The bottom of a vibratory feeder bowl sits on a flat aluminium carrier, 300 mm across, that twists to and fro about 55 times a second. Angles count from the bowl's outlet.
- Bowl wall: 326 mm inside diameter, lower edge level with the plate's underside.
- A central M12 screw clamps the bowl; a 6 mm dowel in the carrier, radius 85 mm at 0°, sets the outlet's direction.
- A sheet cone and its hub stand on the plate, out to radius 144 mm.
- Twisting load: up to 110 N m each way.
- A spiral track of 2 mm bar, from radius 144.9 mm to the wall, climbs 61 mm a turn. It starts at 48° with its top level with the plate's top; parts must meet no step there.
- Bowls of both hands are built, 90 in all each year. Plastic and plated parts slide on the surface.

A disc of 304, 3 mm thick and 325.8 mm across, drops into the wall with 0.1 mm all round for the weld. It is laser cut; only the dowel's hole is reamed, in a jig, as it sets where the outlet points. The M12 screw gets a 13 mm hole.

If the dowel alone carried the twist, it would see 110 / 0.085 = 1,290 N. On 6 x 3 mm that is 72 MPa, which 304 takes, and the clamped face helps.

The spiral needs 360 x 2 / 61 = 11.8° to rise by its own thickness. So the rim has a notch 12° long, from 48° to 60°, in which the bar lies until its underside is level with the plate's top. Parts walk on to it without a step. The notch goes right through, so the plate turned over serves the other hand.

The part in build123d (millimetres):

```python
"""Bowl plate."""

import math
from functools import cache
from typing import NamedTuple
from build123d import *

CLEAR = {3: 3.4, 4: 4.5, 5: 5.5, 6: 6.6, 8: 9, 10: 11, 12: 13}  # clearance holes
DOWEL = 6
WELD_GAP = 0.1
CARRIER_Z = 205
CARRIER_T = 15
BOWL_KEY_R = 85
BOWL_R = 165
BOWL_T = 2
BOWL_Z = CARRIER_Z + CARRIER_T
BOWL_PLATE_T = 3
BOWL_FLOOR = BOWL_Z + BOWL_PLATE_T
SPIRAL_W, SPIRAL_PITCH, SPIRAL_TURNS, SPIRAL_END = 18, 61, 2, -300
UP = (0, 0, 1)
ON_BASE = (Align.CENTER, Align.CENTER, Align.MIN)


def polar(r, angle, z=0.0):
    return (r * math.cos(math.radians(angle)), r * math.sin(math.radians(angle)), z)


def boss(points, way, d, length, mode=Mode.ADD):
    with Locations(*[Plane(p, z_dir=way) for p in points]):
        Cylinder(d / 2, length, align=ON_BASE, mode=mode)


def drill(points, way, d, depth):
    boss(points, way, d, depth, Mode.SUBTRACT)


def outline(points, plane=Plane.XY):
    with BuildSketch(plane) as s:
        with BuildLine():
            Polyline(*points, close=True)
        make_face()
    return s.sketch


def sector(r, z, angles, mode=Mode.ADD):
    """A ring between two radii, two heights and two angles."""
    plane = Plane((0, 0, 0), x_dir=polar(1, angles[0]), z_dir=polar(1, angles[0] - 90))
    revolve(outline([(r[0], z[0]), (r[1], z[0]), (r[1], z[1]), (r[0], z[1])], plane), axis=Axis.Z, revolution_arc=angles[1] - angles[0], mode=mode)


class Flight(NamedTuple):
    """A flat bar wound on edge: its radii, first and last angle, and the height of its top face at each."""
    r: tuple
    angles: tuple
    z: tuple

    def height(self, angle):
        return self.z[0] + (self.z[1] - self.z[0]) * (angle - self.angles[0]) / (self.angles[1] - self.angles[0])


BOWL_INSIDE = BOWL_R - BOWL_T - WELD_GAP
SPIRAL_SUNK = 360 * BOWL_T / SPIRAL_PITCH  # for this angle the spiral lies in a notch of the plate, so that it starts without a step
SPIRAL = Flight((BOWL_INSIDE - SPIRAL_W, BOWL_INSIDE), (SPIRAL_END - 360 * SPIRAL_TURNS - SPIRAL_SUNK, SPIRAL_END), (BOWL_FLOOR, BOWL_FLOOR + BOWL_T + SPIRAL_PITCH * SPIRAL_TURNS))


@cache
def make_bowl_plate():
    """Turned over for a clockwise bowl."""
    with BuildPart() as p:
        boss([(0, 0, 0)], UP, 2 * BOWL_INSIDE, BOWL_PLATE_T)
        drill([(0, 0, 0)], UP, CLEAR[12], BOWL_PLATE_T)
        drill([(BOWL_KEY_R, 0, 0)], UP, DOWEL, BOWL_PLATE_T)
        sector((SPIRAL.r[0] - WELD_GAP, BOWL_R), (0, BOWL_PLATE_T), (SPIRAL.angles[0] - 0.1, SPIRAL.angles[0] + SPIRAL_SUNK + 0.1), Mode.SUBTRACT)
    return p.part


result = make_bowl_plate()
```
